A folding serving cart stands on four uprights. This one is at the front right and joins a caster foot, two shelf pivots and a push handle. Heights are from the floor; "outward" is away from the cart's middle.

- Foot plate: top face at 81.5 mm, under a vertical upright.
- Shelf pivots: two rivet nuts in 9 mm holes on the centreline of the face toward the rear leg, at 168.5 and 662.5 mm. Their rods reach 13 mm in from that face.
- Cross rail: a tube 38 mm wide butts against the same face at 142 mm.
- Handle: its flat underside, 57 mm wide, is centred 74 mm outward at 839 mm and tilted 31 degrees outward. The upright is flush with its inner edge.
- Load: 200 N pushed lengthwise at 847 mm, taken by this upright alone at worst; up to 340 N down.
- Rain and dew.
- 30,000 a year.

The upright has to bend outward once and offer flat faces to everything else, so I use welded S235 tube, 38 x 19 x 0.8 mm, sawn, bent and drilled. The 38 mm side matches the cross rail and lies in the direction of the push. At the upper pivot the push gives 200 × 184.5 = 36,900 Nmm, and 36,900 / 860 = 43 MPa.

The pivot holes sit in the middle of the broad wall, where this bending is close to zero. Only the wall toward the rear leg is pierced. The 19 mm depth swallows the 13 mm rod ends.

The bend is a single arc of 220 mm radius, nearly six times the tube's width, through 31 degrees. It starts at 674 mm, so the upper hole's edge stays 7 mm clear of it. A straight 66 mm end follows, which the bender can clamp and which gives the handle a square-cut seat.

The model, in OpenSCAD:

```openscad
// Leg A.

$fn = 96;

LEG = [38, 19, 0.8, 1.5]; // legs and cross rails
PLATE_T = 2.5;
LOWER_Z = 176;
SHELF_PITCH = 494;
KNUCKLE_D = 15;
LEG_HOLE = 9;
FOOT_Z = 79;
BEND_Z = 674;
LEG_R = 220;
LEG_ANGLE = 31;
LEG_TIP = 66;
PIVOT_ZS = [for (up = [SHELF_PITCH, 0]) LOWER_Z + up - KNUCKLE_D / 2];

eps = 0.01;

module rounded_rect(w, h, r) {
    offset(r = r, $fn = 48)
        square([w - 2 * r, h - 2 * r], center = true);
}

module tube_section(w, h, wall, r) {
    difference() {
        rounded_rect(w, h, r);
        rounded_rect(w - 2 * wall, h - 2 * wall, max(r - wall, 0.1));
    }
}

module leg_section() {
    tube_section(LEG[0], LEG[1], LEG[2], LEG[3]);
}

module leg() {
    // upright
    translate([0, 0, FOOT_Z + PLATE_T])
        linear_extrude(height = BEND_Z - FOOT_Z - PLATE_T + eps)
            leg_section();

    // bend towards +X
    translate([LEG_R, 0, BEND_Z])
        rotate([90, 0, 0])
            rotate([0, 0, 180 - LEG_ANGLE])
                rotate_extrude(angle = LEG_ANGLE, $fn = 720)
                    translate([LEG_R, 0])
                        leg_section();

    // straight tip
    translate([LEG_R * (1 - cos(LEG_ANGLE)), 0, BEND_Z + LEG_R * sin(LEG_ANGLE)])
        rotate([0, LEG_ANGLE, 0])
            translate([0, 0, -eps])
                linear_extrude(height = LEG_TIP + eps)
                    leg_section();
}

// pivot holes through the +Y wall only
module holes() {
    for (z = PIVOT_ZS)
        translate([0, 0, z])
            rotate([-90, 0, 0])
                cylinder(d = LEG_HOLE, h = LEG[1]);
}

difference() {
    leg();
    holes();
}
```
